Two disc magnets, 18 mm across, 6 mm thick and 11.5 g each, drive the stirring bar of a laboratory stirrer, and this part spins them at up to 1,500 rpm. Their centres lie 19 mm either side of the axis, on the upper face, one with north up and the other with south up; the flux should pass from one to the other below them. A knurled 8 mm spigot on the hub drives the part at its centre with 19 mN m and is staked over it; its length suits a thickness of 2 mm. Everything turns inside a 72 mm round opening, and no magnet may fly out even if its adhesive fails. We make 8,000 stirrers a year, with one in each.

The flux path asks for plain low-carbon steel, and a flat 2 mm strip joins the magnets by the shortest way. It is stamped in a progressive die and zinc plated against rust.

At 67 × 24 mm with 6 mm corners it reaches 34.2 mm from the axis, so it clears the opening by 1.8 mm. The magnets are bonded on and have 3 mm of steel on either side.

At full speed each pulls outward with 0.0115 × 157² × 0.019 = 5.4 N. Two pegs per magnet, 35° either side of the long axis, touch its outer edge and hold it without the adhesive. I half-shear them from the strip: 3 mm across and 1 mm high, with 1 mm still joined to the sheet, so there are no loose pins. They stand more than two thicknesses from the edge, which keeps the edge from bulging.

The part in build123d (millimetres):

```python
"""Yoke."""

from math import cos, radians, sin
from build123d import *

MAGNET_D = 18
MAGNET_PITCH = 38
YOKE, YOKE_R = (67, 24, 2), 6
PEG_D, PEG_H, PEG_ANGLE = 3, 1, 35
SPIGOT_D = 8
UP = (Align.CENTER, Align.CENTER, Align.MIN)
PEG_R = (MAGNET_D + PEG_D) / 2
PEGS = [(sx * (MAGNET_PITCH / 2 + PEG_R * cos(radians(PEG_ANGLE))), sy * PEG_R * sin(radians(PEG_ANGLE))) for sx in (-1, 1) for sy in (-1, 1)]

with BuildPart() as yoke:
    with BuildSketch():
        RectangleRounded(*YOKE[:2], YOKE_R)
        Circle(SPIGOT_D / 2, mode=Mode.SUBTRACT)
    extrude(amount=YOKE[2])
    with Locations(*PEGS):  # half-sheared pegs keep the magnets from flying out
        Cylinder(PEG_D / 2, YOKE[2] + PEG_H, align=UP)
        Cylinder(PEG_D / 2, PEG_H, align=UP, mode=Mode.SUBTRACT)

result = yoke.part
```
